Design the piece that stops the cartridge at the front of a caulking gun. Distances run rearward from its own front face, and heights from the gun's axis.

- The cartridge's shoulder pushes it forward with up to 1,000 N.
- Cartridge: up to 50 mm across, 215.5 mm long. It goes in from above, tilted, tail first, into a rear cup whose floor is 229.6 mm away.
- Its nozzle, up to 20 mm across, must drop into place and may sit 1.25 mm below the axis.
- A half-round steel cradle, 0.6 mm thick and 26.35 mm in outside radius, starts 3.1 mm back. Its edges lie 1 mm below the axis. The two are joined permanently.
- With no cartridge in, it must stop a 36 mm push disc.
- Used outdoors; 300,000 needed yearly.

The cradle's round end suggests a shallow cup round it, drawn from 1.6 mm S355. Below the axis the cup is 11.5 mm deep, which gives an 8.4 mm lap. Three spot welds join it, one at the bottom and one 78° up each side, near the line of thrust.

The nozzle slot is 25 mm wide and open at the top. It clears a 20 mm nozzle even when the cartridge sits low, and still stops the 36 mm disc.

A tilted cartridge needs its diagonal, √(215.5² + 50²) = 221 mm. A rim of full depth would leave 218 mm. So the rim steps down to 6.5 mm above the cradle, which leaves 223 mm. Two horns remain beside the slot to hold the shoulder.

Slot and step are cut after drawing, so that the closed blank draws evenly. I expect first yield near 1,200 N, a thin margin to be tested.

The part in CadQuery (millimetres):

```python
"""Front cap."""

import cadquery as cq

CAP_D = 55.5
FRONT_DEPTH = 11.5
REAR_T, FRONT_T, CAP_BEND = 1.4, 1.6, 1.5  # the caps' sheet and inside radius
NOZZLE_SLOT = 25
RIM_STEP = [(FRONT_DEPTH, -3, 0), (10, 6, 2), (6.5, 9, 3), (6.5, 22, 6), (4.5, 25.5, 0)]  # the front rim: depth, height, radius
LAP_SPOT_D, LAP_SPOT_COUNT, LAP_SPOT_ARC = 4, 3, 156  # the welds between the cradle and each cap
CRADLE_R = CAP_D / 2 - REAR_T
SPOT_DEPTH = 0.2


def outline(corners):
    """A block across the cap with its profile through corners (x, z, radius)."""
    block = (
        cq.Workplane("XZ", origin=(0, CAP_D, 0))
        .polyline([c[:2] for c in corners])
        .close()
        .extrude(2 * CAP_D)
    )
    for x, z, radius in corners:
        if radius:
            block = block.edges("|Y").edges(cq.selectors.NearestToPointSelector((x, 0, z))).fillet(radius)
    return block


def cup(depth, wall, floor=0):
    """A solid cap that opens toward +x and takes the cradle in its wall; with no wall, the room above a floor."""
    return (
        cq.Workplane("YZ", origin=(floor, 0, 0))
        .circle(CRADLE_R + wall)
        .extrude(depth - floor)
        .faces("<X")
        .edges()
        .fillet(CAP_BEND + wall)
    )


def lap_spots(depth, wall):
    """The marks that the electrodes leave on a cap, in the middle of its lap with the cradle."""
    spot = (
        cq.Workplane("XY", origin=((depth + FRONT_T + CAP_BEND) / 2, 0, -(CRADLE_R + wall + SPOT_DEPTH)))
        .circle(LAP_SPOT_D / 2)
        .extrude(2 * SPOT_DEPTH)
    )
    marks = cq.Workplane("XY")
    for i in range(LAP_SPOT_COUNT):
        angle = -LAP_SPOT_ARC / 2 + i * LAP_SPOT_ARC / (LAP_SPOT_COUNT - 1)
        marks = marks.add(spot.rotate((0, 0, 0), (1, 0, 0), angle))
    return marks.combine()


nozzle_slot = (
    cq.Workplane("YZ")
    .center(0, CAP_D)
    .slot2D(2 * CAP_D + NOZZLE_SLOT, NOZZLE_SLOT, 90)
    .extrude(FRONT_DEPTH)
)

result = (
    cup(FRONT_DEPTH, FRONT_T)
    .cut(cup(FRONT_DEPTH, 0, FRONT_T))
    .cut(lap_spots(FRONT_DEPTH, FRONT_T))
    .cut(nozzle_slot)
    .cut(outline([*RIM_STEP, (FRONT_DEPTH, CAP_D / 2, 0)]))
)
```
